- Front of a pupil's drawer in a classroom cabinet. The drawer is opened by it, and carried by it as a tray.
- Datum: the centre of its inner face.
- Opening: posts 368 mm apart; drawers are stacked at a pitch of 130 mm. The shut front lies flush with the posts, whose face is 16 mm ahead of the datum, and nothing may project.
- Each side joins it with five tails, 25 mm apart and centred on the datum's height. They are 10 mm long, 11.8 mm wide at the tip and 11 mm thick from the side's outer face, with round backs.
- The drawer's bottom, 4 mm thick, enters it 50 mm below the centre.
- Hands: up to 80 mm across four fingers, fingers 20 mm thick.
- Pull: up to 200 N, steady, with the drawer against its stop.
- Heated rooms in winter, damp in summer; 6,000 a year.

A knob would project, so the pull is a slot through the front, 96 x 32 mm, at its centre. Its edges are rounded to 3 mm on both faces, because the fingers bear on the rear one.

The front is varnished beech, 366.5 x 127 x 16 mm. That leaves 0.75 mm at each side and 3 mm between fronts, which takes the swelling across the grain. Flat-sawn beech grows about 0.4% for each 1% of moisture, so from 8% in the workshop to 13% in a damp summer a front grows 127 x 0.004 x 5 = 2.5 mm, and 0.5 mm stays free. Fronts 128 mm high would have only 2 mm between them for 2.6 mm of growth, and would bind by 0.6 mm. With 200 N at its middle and about 342 mm between the sides, the section beside the slot sees less than 5 MPa.

The sockets are 10 mm deep, so 6 mm of wood hides the joint from outside. They are routed from the inner face with a 12 mm dovetail cutter, which gives the round backs. The tails then lock against the pull, and the glue does not carry it alone.

The groove for the bottom, 4.8 mm high and 5 mm deep, runs straight through into the lowest sockets, where the tails cover its ends. The outer edges are eased to 1.5 mm.

CAD program (OpenSCAD, mm):

```openscad
// Drawer front. The inner face is at x = 0.

$fn = 96;

COLUMN_PITCH = 390;
ROW_PITCH = 130;
ROW_GAP = 3;  // between stacked fronts, which grow 2.5 in a damp summer
WALL_T = 18;  // ends and partitions
PROUD = 2;  // how far the front uprights stand proud of them inside
SIDE_GAP = 0.75;  // running gap at each side
FRONT_R = 1.5;  // the eased edge of the front
PULL_L = 96;  // cut-out for four fingers
PULL_H = 32;
PULL_R = 3;
FRONT_T = 16;
TAILS = 5;  // machine-cut lapped dovetails
TAIL_PITCH = 25;
TAIL_L = 10;
TAIL_T = 11;
SOCKET_D = 12;
TAIL_SLOPE = 8;  // a slope of 1 in 7
GROOVE_W = 4.8;
GROOVE_DEPTH = 5;
MIDDLE_T = WALL_T + 2 * PROUD;
FRONT_W = COLUMN_PITCH - MIDDLE_T - 2 * SIDE_GAP;
FRONT_H = ROW_PITCH - ROW_GAP;
GROOVE_Z = -(TAILS - 1) / 2 * TAIL_PITCH;  // the lowest tail hides the groove's end
eps = 0.01;

// The sockets that a row of round-backed tails seats in. The shoulder is x = 0,
// the outer face y = 0, and the sockets run out past both.
module dovetails(width) {
    tip = width / 2;
    root = tip - (TAIL_L + eps) * tan(TAIL_SLOPE);
    for (k = [0 : TAILS - 1])
        translate([-eps, 0, GROOVE_Z + k * TAIL_PITCH])
            hull()
                for (y = [tip - TAIL_T, eps])
                    translate([0, y, 0])
                        rotate([0, 90, 0])
                            cylinder(h = TAIL_L + eps, r1 = root, r2 = tip);
}

// The board, with the four edges of its outer face rounded.
module front() {
    hull()
        for (a = [0 : 360 / $fn : 90]) {
            inset = FRONT_R * (1 - cos(a));
            translate([0, inset - FRONT_W / 2, inset - FRONT_H / 2])
                cube([
                    FRONT_T - FRONT_R * (1 - sin(a)),
                    FRONT_W - 2 * inset,
                    FRONT_H - 2 * inset
                ]);
        }
}

// The finger slot, flared to round its rim on both faces.
module pull() {
    rim = PULL_H / 2 + PULL_R;
    straight = PULL_L - PULL_H;
    profile = concat(
        [[0, -eps], [rim, -eps]],
        [for (a = [90 : -360 / $fn : 0])
            [rim - PULL_R * cos(a), PULL_R * (1 - sin(a))]],
        [for (a = [0 : 360 / $fn : 90])
            [rim - PULL_R * cos(a), FRONT_T - PULL_R * (1 - sin(a))]],
        [[rim, FRONT_T + eps], [0, FRONT_T + eps]]
    );
    rotate([0, 90, 0]) {
        for (y = [-straight / 2, straight / 2])
            translate([0, y, 0])
                rotate_extrude()
                    polygon(profile);
        rotate([90, 0, 0])
            linear_extrude(height = straight, center = true) {
                polygon(profile);
                mirror([1, 0]) polygon(profile);
            }
    }
}

module groove() {
    translate([-eps, -FRONT_W / 2, GROOVE_Z - GROOVE_W / 2])
        cube([GROOVE_DEPTH + eps, FRONT_W, GROOVE_W]);
}

difference() {
    front();
    pull();
    for (side = [0, 1])
        mirror([0, side, 0])
            translate([0, FRONT_W / 2, 0])
                dovetails(SOCKET_D);
    groove();
}
```
